- Purpose: a fixed axle for the idler gear in one leg of a robot's wrist.
- Leg: aluminium, it gets warm in use. Datum is the floor of its gear room, z = 0, with a blind bore of 22 mm, 18 mm deep. A flat cover closes the room at z = 29.
- Bearing: 12 × 32 × 10 mm, from z = 14 to 24, already in the gear when it is slid on. It must not creep off.
- Load: the gear meshes on two opposite sides. Each mesh pushes with up to 760 N in the same direction, square to the pin.
- Grease-filled room; 2,500 a year.

Both tooth forces add up, so the pin carries 1,520 N at mid-bearing, 19 mm above the floor. The neck below the bearing is the weak place. At 16 mm across and 14 mm below the load it sees 1,520 × 14 / 402 = 53 MPa, which is modest for 42CrMo4.

The pin is turned from bar and ground at its two fits. The foot is 22.06 mm across and 17 mm long. It is pressed 0.06 mm tight, so that it still grips when the aluminium grows with heat. A 25 mm collar stops it on the floor.

Above the neck the bearing seat is 12 mm. The 16 mm shoulder touches only the inner ring. A circlip groove at z = 24 keeps the bearing on, and the pin ends at 27.5 mm, which is 1.5 mm short of the cover.

The model, in FreeCAD:

```python
"""Idler pin."""

import FreeCAD as App
import Part
from FreeCAD import Vector

TIGHT, SNUG = 0.015, 0.005  # on the radius: a press fit, and a bearing's seat
CIRCLIPS = {  # DIN 471 by its shaft: the groove's diameter and width, the ring's thickness and breadth, the lugs' height
    12: (11.5, 1.1, 1, 1.8, 3.3),
}
IDLER_FOOT_D, IDLER_FOOT = 22, 17


def turned(profile):
    """A body of revolution about Z from corners (radius, height)."""
    points = [Vector(r, 0, z) for r, z in profile]
    face = Part.Face(Part.makePolygon(points + points[:1]))
    return face.revolve(Vector(0, 0, 0), Vector(0, 0, 1), 360)


def circlip_groove(d, z, over=0):
    floor, width, *_ = CIRCLIPS[d]
    return [(d / 2 + over, z), (floor / 2, z), (floor / 2, z + width), (d / 2 + over, z + width)]


foot = IDLER_FOOT_D / 2 + 2 * TIGHT  # it stays tight in the warm aluminium

result = turned([
    (0, -IDLER_FOOT), (foot - 0.5, -IDLER_FOOT), (foot, 1 - IDLER_FOOT), (foot, 0),
    (12.5, 0), (12.5, 3), (8, 5), (8, 14), (6 + SNUG, 14),
    *circlip_groove(12, 24, SNUG),
    (6 + SNUG, 27), (5.6, 27.5), (0, 27.5),
])
Part.show(result)
```
